A robot's right flank needs a sunk panel, so that its controls can be reached from outside but never stick out. 150 a year.

Datum: x forward from the panel's middle, y up from the tray it stands on, z outward from the robot's centre line. The cover's wall leans in by 1° toward the top; at y = 50 it lies from z = 344 to 348. It has a window of 162 × 88 centred at (0, 50).

The panel carries a stop button at (−46, 60), whose head stands 26 out, and a fuse holder at (58, 68), both for 22 mm holes. A breaker is screwed on from behind at (34, 32), with two M4 at ±24 along x and a handle block of 26 × 16 that comes through. Somebody may hit the stop button with 200 N.

The tray is 3 mm aluminium, reaches out to z = 339, and can be drilled for M4 from below.

Everything follows from the window. An open box of 166 × 94 inside frames it with 2 to 3 mm to spare, so a finger meets panel and not wiring. It is laser-cut as a cross from 3 mm 5052 sheet, with four lips bent outward.

The back's outer face is at z = 313. The stop button then ends at 339, 9 inside the cover. The lips reach 340, which leaves 3 to the cover's wall at the top and nearly 5 at the foot, so the cover lifts off freely.

The lower lip is also the foot. Three clinch nuts at x = −61, −31 and 61 take M4 screws from under the tray, which needs a 4.5 hole for each, at z = 325. A blow of 200 N acts 60 above the tray and makes 12 Nm. On 150 mm of bend that would be 53 MPa, but only the screws hold the foot, and the button stands almost above the one at −61. With just the two outer screws, that one would take up to 88%, or 10.5 Nm. Its nut is 8 wide and sits 8 from the bend, so some 24 mm of lip would carry this, at 290 MPa. The sheet yields at about 190, so the foot would bend. Hence the nut at −31: the button stands midway between it and the one at −61, and each takes 6 Nm, at 170 MPa.

Button and fuse get holes of 22.5. The breaker's window is 30 × 20, 2 mm clear all round its handle block.

The part in FreeCAD (millimetres):

```python
"""Power panel. The origin is in the middle of the back's inner face, at (0, 50, 310) from the datum; the axes point the same way."""

import math
import FreeCAD as App
import Part
from FreeCAD import Vector

BUTTON_HOLE = 22.5
NICHE_H = 94
NICHE_LIP = 30
NICHE_YS = (-122, -150)
NICHE_LS = (166, 110)
FLANK_STOP, BREAKER_AT, LOGIC_FUSE_AT, SERVICE_AT = (-168, 268), (-88, 240), (-64, 276), (-119, 268)  # places on the robot: y forward from its middle, z up from the floor
TRAY_Z = 208
TRAY_T = 3
TRAY_BEND_R = 4
TRAY_NOTCH = 8
BREAKER_SCREW = 24
BREAKER_WINDOW = (30, 20, 2)
CLEAR = {3: 3.4, 4: 4.5, 5: 5.5, 6: 6.6, 8: 9, 10: 11, 12: 12.5}
CLINCH_HOLE = 5.4
SIDES = (1, -1)  # right and left, or front and rear


def polar(radius, angle):
    return radius * math.cos(math.radians(angle)), radius * math.sin(math.radians(angle))


def circle_of(pcd, count, start=0, centre=(0, 0)):
    return [(centre[0] + x, centre[1] + y) for x, y in (polar(pcd / 2, start + 360 * k / count) for k in range(count))]


NICHE_Z, NICHE_SCREW_XS = TRAY_Z + TRAY_T + NICHE_H / 2, [[way * (length / 2 - 22) for way in SIDES] for length in NICHE_LS]
NICHE_SCREW_XS[0].append(-31)  # a third nut on the right panel: it shares a blow on the stop button with the one at -61


def round_bottomed(span, width, bottom, top, radius):
    """A block with its two lower edges along y rounded."""
    block = Part.makeBox(span, width, top - bottom, Vector(-span / 2, -width / 2, bottom))
    edges = [e for e in block.Edges if abs(e.CenterOfMass.z - bottom) < 0.01 and abs(e.CenterOfMass.x) > span / 4]
    return block.makeFillet(radius, edges)


def folded(span, lip, thickness, radius, width):
    """Sheet of one width, bent up at both ends of x. The span is inside."""
    outside = round_bottomed(span + 2 * thickness, width, 0, lip, radius + thickness)
    inside = round_bottomed(span, width + 2, thickness, lip + 1, radius)
    return outside.cut(inside)


def pan(size, lips, thickness, radius, notch):
    """A floor with four lips bent up. The size is inside; the lips are those at the ends of x and of y."""
    length, width = size
    along_x = folded(length, lips[0], thickness, radius, width - 2 * notch)
    along_y = folded(width, lips[1], thickness, radius, length - 2 * notch)
    along_y.rotate(Vector(0, 0, 0), Vector(0, 0, 1), 90)
    return along_x.fuse(along_y).removeSplitter()


NICHE_PANS = [dict(size=(length, NICHE_H), lips=(NICHE_LIP, NICHE_LIP), thickness=TRAY_T, radius=TRAY_BEND_R, notch=TRAY_NOTCH) for length in NICHE_LS]
NICHE_NUTS = [[Vector(x, -NICHE_H / 2, NICHE_LIP / 2) for x in xs] for xs in NICHE_SCREW_XS]


def on_niche(k, y, z):
    """A place on the right (0) or the left (1) panel, in the panel's own x and y."""
    return SIDES[k] * (y - NICHE_YS[k]), z - NICHE_Z


BREAKER_HOLES = circle_of(2 * BREAKER_SCREW, 2, 0, on_niche(0, *BREAKER_AT))


def niche_cut_outs(k):
    cut_outs = []
    for place in (FLANK_STOP, (LOGIC_FUSE_AT, SERVICE_AT)[k]):
        cut_outs.append(Part.makeCylinder(BUTTON_HOLE / 2, TRAY_T, Vector(*on_niche(k, *place), 0)))
    if k == 0:
        x, y = on_niche(k, *BREAKER_AT)
        length, width, radius = BREAKER_WINDOW
        window = Part.makeBox(length, width, TRAY_T, Vector(x - length / 2, y - width / 2, 0))
        corners = [e for e in window.Edges if abs(e.CenterOfMass.z - TRAY_T / 2) < 0.01]
        cut_outs.append(window.makeFillet(radius, corners))
        for x, y in BREAKER_HOLES:
            cut_outs.append(Part.makeCylinder(CLEAR[4] / 2, TRAY_T, Vector(x, y, 0)))
    return cut_outs


k = 0

panel = pan(**NICHE_PANS[k])
nut_holes = [Part.makeCylinder(CLINCH_HOLE / 2, TRAY_T, place, Vector(0, -1, 0)) for place in NICHE_NUTS[k]]
panel = panel.cut(niche_cut_outs(k) + nut_holes)

result = panel
Part.show(result)
```
